Operators change the protective glass of our laser cutting head at the machine, so the glass needs a carrier that slides out sideways.

It runs in a slot with round ends, 40 mm wide, 12 mm high and 50 mm deep. The beam crosses the slot vertically, 34 mm in from the front, and needs 20 mm clear. The glass is 25.4 mm across and 5 mm thick. Cutting gas at 8 bar lies under it and must not get past: a sprung ring seal, 21.5 × 27.1 mm and 3 mm high when fitted, presses on the slot's floor. A front plate is fixed to the carrier with two M3 screws, 16 mm apart. Clean, dry surroundings inside, spatter outside. 300 a year.

Gas from below decides which way round the glass goes. It is loaded from underneath against a ledge, so pressure seats it instead of pushing it out. The force is 0.8 MPa × 507 mm² = 405 N, carried by a ledge nearly 4 mm thick with a 22 mm hole for the beam.

Below the ledge is a 25.6 mm seat for the glass, and below that a 27 mm seat into which the ring seal is pressed. The seal holds the glass in when the drawer is out, and shuts off the gas when it is in.

The body is milled from 6061-T6 to 39.9 × 11.9 mm with fully rounded sides, so it slides with 0.1 mm of play. It is 49.5 mm long and stops half a millimetre short of the slot's end, so the front plate sets its depth. Two M3 threads, 8 mm deep, take that plate. Anodising gives a hard surface for the sliding.

CAD program (FreeCAD, mm):

```python
"""Window drawer. The beam runs along the z axis, with z up; the drawer's front is at x = -34 and its middle height at z = -58."""

import math
import FreeCAD as App
import Part
from FreeCAD import Vector


def polar(radius, angle, centre=(0, 0)):
    return (centre[0] + radius * math.cos(math.radians(angle)), centre[1] + radius * math.sin(math.radians(angle)))


PITCH = {3: 0.5, 4: 0.7, 5: 0.8, 6: 1, 8: 1.25, 10: 1.5, 12: 1.75, 16: 2}
TAP_DRILL = {3: 2.5, 4: 3.3, 5: 4.2, 6: 5, 8: 6.8, 10: 8.5, 12: 10.2, 16: 14}
HEAD_X = (-34, 48)
DRAWER_LEVEL = -58
DRAWER_FLOOR, WINDOW, WINDOW_THICKNESS, WINDOW_SEAL = DRAWER_LEVEL - 6, 25.4, 5, (21.5, 27, 3)


def oblong(us, vs, radius, level):
    """A face across the x axis at level, with rounded corners; us lie along y and vs along z."""
    centres = [(us[1] - radius, vs[1] - radius), (us[0] + radius, vs[1] - radius),
               (us[0] + radius, vs[0] + radius), (us[1] - radius, vs[0] + radius)]
    corners = [[Vector(level, *polar(radius, 90 * i + a, centre)) for a in (0, 45, 90)] for i, centre in enumerate(centres)]
    edges = []
    for i, corner in enumerate(corners):
        edges.append(Part.Arc(*corner).toShape())
        edges.append(Part.LineSegment(corner[2], corners[(i + 1) % 4][0]).toShape())
    return Part.Face(Part.Wire(edges))


def about(middle, size):
    return (middle - size / 2, middle + size / 2)


def bore(d, top, floor):
    """A round seat about the z axis, cut upward from top to floor."""
    return Part.makeCylinder(d / 2, floor - top, Vector(0, 0, top))


def tap(y, z, d, top, floor):
    """A tapped hole along +x from top, threaded as far as floor, with its core drilled deeper."""
    core = TAP_DRILL[d] / 2
    end = floor + 2 * PITCH[d]
    along = Vector(1, 0, 0)
    return [
        Part.makeCylinder(d / 2, floor - top, Vector(top, y, z), along),
        Part.makeCylinder(core, end - top, Vector(top, y, z), along),
        Part.makeCone(core, 0, core * math.tan(math.radians(20)), Vector(end, y, z), along),
    ]


WINDOW_LEVEL = DRAWER_FLOOR + WINDOW_SEAL[2]

block = oblong(about(0, 39.9), about(DRAWER_LEVEL, 11.9), 5.9, HEAD_X[0]).extrude(Vector(15.5 - HEAD_X[0], 0, 0))

cuts = [
    bore(22, DRAWER_FLOOR, DRAWER_LEVEL + 6.5),
    bore(WINDOW + 0.2, DRAWER_FLOOR, WINDOW_LEVEL + WINDOW_THICKNESS),
    bore(WINDOW_SEAL[1], DRAWER_FLOOR, WINDOW_LEVEL + 0.5),
]
for y in (-8, 8):
    cuts += tap(y, DRAWER_LEVEL, 3, HEAD_X[0], HEAD_X[0] + 8)

piece = block
for cut in cuts:
    piece = piece.cut(cut)

result = piece.removeSplitter()
Part.show(result)
```
